Each of the two sloping tail panels on our drone is a hollow aerofoil made from two skins. This is the skin that faces outward, left and right; the inward one carries the servo and is someone else's job.

The section is symmetrical, 11.5% thick, with a constant chord of 168 mm. The two skins meet on the chord plane. Between the fittings at its ends the panel is 426 mm long, and each fitting slips 10 mm inside the skins. A control surface swings 25 degrees each way about an axis on the chord plane, 46 mm ahead of the trailing edge; its round nose reaches 5.8 mm ahead of that axis. A tube spar, two ribs and a rear web sit inside. The panel sees up to 40 N of air load, in sun and at up to 40 °C. We need 300 a year, and I would like to stock only one version.

One version is possible because the section is constant along the panel and both ends are alike, which makes the skin its own mirror image. A skin without openings then fits the left panel as well as the right. I leave this one plain for that reason, and the servo's window stays in the other skin.

It is half an aerofoil, less than 10 mm deep and open at both ends, which vacuum forming does easily. I use ABS sheet, 1.08 mm thick after forming and painted white. The spar inside can take the 40 N in bending. The twist goes into the two skins and the rear web, which form a closed tube: 40 N at mid-chord, 48 mm behind the spar, makes 1.9 N m and a shear stress of about 0.5 MPa in the skin, which is little for ABS. Beyond that, the skin only has to keep its shape between the supports.

It ends 118.5 mm behind the leading edge, 3.5 mm ahead of the control surface's axis. The lip covers the gap at the surface's round nose and leaves it free to swing. Along the nose, the edge stops 0.075 mm short of the chord plane for the glue.

CAD program (build123d, mm):

```python
"""Tail outer skin.

x points forward, with the leading edge at x = -862. y runs up the right panel from the axis of the boom that carries it, so the skin begins at y = 62.2.
z points outward from the chord plane. The ruddervator is the panel's control surface.
"""

import math
from build123d import *

TAIL_SKIN = 1.08
GLUE = 0.15  # epoxy line
THICK_NOSE = 0.08
EDGE = 1.3  # half thickness of a trailing edge
TAIL_LEAD_X = -862
TAIL_CHORD = 168
TAIL_FOIL = (0.115, 0)
SKIN_SPAN = (62, 488)  # along the panel, from the boom axis; the ruddervator is as long
RUDDER_CHORD = 46


def cos(degrees):
    return math.cos(math.radians(degrees))


CUT = Mode.SUBTRACT
RIM = GLUE / 2  # a half shell stops this short of its parting plane


def closed(*runs):
    """A wire through runs of points: a list is a smooth curve, a single point a corner."""
    runs = [[Vector(p) for p in r] if isinstance(r, list) else [Vector(r)] for r in runs]
    edges = []
    for run, after in zip(runs, runs[1:] + runs[:1]):
        if len(run) > 1:
            edges.append(Edge.make_spline(run, parameters=list(range(len(run)))))
        if (run[-1] - after[0]).length > 1e-6:
            edges.append(Edge.make_line(run[-1], after[0]))
    return Wire(edges)


def foil_z(foil, chord, u, side):
    """Height of a four-digit aerofoil at the fraction u of its chord; side 1 is the top, -1 the underside."""
    half = 5 * foil[0] * (0.2969 * u**0.5 - 0.126 * u - 0.3516 * u**2 + 0.2843 * u**3 - 0.1036 * u**4)
    camber = foil[1] * ((0.8 * u - u * u) / 0.16 if u < 0.4 else (0.2 + 0.8 * u - u * u) / 0.36)
    return chord * (camber + side * half) + side * EDGE * u * u


def foil_curve(foil, lead, chord, side, wall=0.0, end=1.0, aft=None, nose=THICK_NOSE):
    """(x, z) from the leading edge to the fraction end, a wall's thickness inside the skin; aft is that depth behind the fraction nose, if it differs."""
    skin = lambda u: complex(lead - u * chord, foil_z(foil, chord, u, side))
    depth = lambda u: wall + ((aft or wall) - wall) * min(max((u - nose) / 0.05, 0), 1)
    points = [(lead - depth(0), 0)]
    for k in range(1, 17):
        u = min(end, 1 - wall / chord) * (1 - cos(k * 90 / 16))
        way = skin(u + 1e-5) - skin(u - 1e-5)
        p = skin(u) + 1j * side * depth(u) * way / abs(way) if k < 16 else skin(u) - 1j * side * depth(u)
        points.append((p.real, p.imag))
    return points


def half_section(curve, level, side, room):
    """Closes a curve from the leading edge on its parting plane."""
    (x0, y, _), (x1, _, _) = curve[0], curve[-1]
    if room:
        return closed(curve, (x1, y, level - side), (x0, y, level - side))
    return closed([(x0, y, level + side * RIM), *curve[1:]], (x1, y, level + side * RIM))


def tail_curve(side, wall=0.0, end=1.0):
    return foil_curve(TAIL_FOIL, TAIL_LEAD_X, TAIL_CHORD, side, wall, end)


LIP = 3.5
RUDDER_X = TAIL_LEAD_X - TAIL_CHORD + RUDDER_CHORD
PANEL_GAP = 0.2  # each skin stops this short of a joint
tail_u = lambda x: (TAIL_LEAD_X - x) / TAIL_CHORD


def tail_half(side, wall=0.0):
    """A skin's outside, which stops at the ruddervator's lip, or the room in it."""
    past = bool(wall)
    curve = [(x, SKIN_SPAN[0] + PANEL_GAP - past, z) for x, z in tail_curve(side, wall, tail_u(RUDDER_X + LIP - past))]
    return Solid.extrude(Face(half_section(curve, 0, side, wall)), (0, SKIN_SPAN[1] - SKIN_SPAN[0] - 2 * PANEL_GAP + 2 * past, 0))


with BuildPart() as skin:
    add(tail_half(1))
    add(tail_half(1, TAIL_SKIN), mode=CUT)

result = skin.part
```
